When a hire desk changes a crawler's drive screw, this is what it undoes by hand. The pin pulls the screw's axle up into its seat and keeps it there.

Heights are from the axle's axis. A guide block has its top face at 90 and a 7 mm hole straight down to the axle. Round the hole's mouth is a recess, 9.4 across and 0.75 deep, with a 7 x 1 O-ring in it that should stop the pin from shaking loose. The axle is aluminium, with a flat at 12 and an M5 thread 6.7 deep in it.

A jerk while lifting puts 37 N on each pin; tightening by hand, at about 1 N m, puts on more. Silt gets into the guide, and the pin stays wet for days. We use 480 a year.

Hand torque loads the pin far more than the lift: 1 N m on M5 pulls about 1,000 / (0.2 x 5) = 1,000 N. The thinnest section, a 3.8 relief above the thread, then sees 88 MPa of tension, which 316 stainless carries. The pin is turned in one piece from bar. In the wet, stainless steel makes the aluminium thread round it corrode, and the pin can then seize beyond what fingers undo. So its thread gets insulating paste each time it goes in.

From under the collar it reaches down 83.4, to 6.6 above the axle's axis. That engages 5.4 of thread and stops 1.3 short of the thread's end, so the collar always seats first. The thread is 7.2 long.

The shank is 6.7 in the 7 mm guide, loose enough to turn with some silt around it. A 13 mm collar covers the 9.4 recess and squeezes the O-ring by a quarter. Above it a 10 mm knob stands 15.5 high for the fingers.

The part in build123d (millimetres):

```python
"""Lock pin. A draw bolt, M5, that holds the axle up in its slot; an O-ring under its collar keeps it from shaking loose. The knob is to be knurled, which isn't modelled. z = 0 is under the collar."""

from build123d import *

LEAD_IN = 0.5
PIN_HOLE_D = 7
PIN_TAP = (5, 6.7, 8)
PIN_PLAY = 0.3
LATCH_TOP = 90
KNOB_D = 10
KNOB_TOP = 111
KNOB_COLLAR = (13, 5.5)
PIN_TIP = 6.6
PIN_THREAD = 7.2
PIN_RELIEF = 1.5


def outline(corners, plane=Plane.XY):
    """A polygon; a corner's third number is its radius."""
    with BuildSketch(plane) as sketch:
        Polygon(*(c[:2] for c in corners), align=None)
        for x, y, radius in (c for c in corners if len(c) == 3):
            fillet(sketch.vertices().sort_by_distance((x, y, 0))[0], radius)
    return sketch.sketch


def section(corners):
    """The half section (radius, z) of a round piece."""
    return outline(corners, Plane.XZ)


shank, tip, top, thread = (PIN_HOLE_D - PIN_PLAY) / 2, PIN_TIP - LATCH_TOP, KNOB_TOP - LATCH_TOP, PIN_TAP[0] / 2
collar, collar_t, relief, neck = KNOB_COLLAR[0] / 2, KNOB_COLLAR[1], thread - 0.6, tip + PIN_THREAD
with BuildPart() as part:
    revolve(section([(0, tip), (thread - LEAD_IN, tip), (thread, tip + LEAD_IN), (thread, neck), (relief, neck), (relief, neck + PIN_RELIEF),
                     (shank - 0.4, neck + PIN_RELIEF), (shank, neck + PIN_RELIEF + 0.4), (shank, 0),
                     (collar, 0), (collar, collar_t), (KNOB_D / 2, collar_t), (KNOB_D / 2, top - 1), (KNOB_D / 2 - 1, top), (0, top)]), Axis.Z)

result = part.part
```
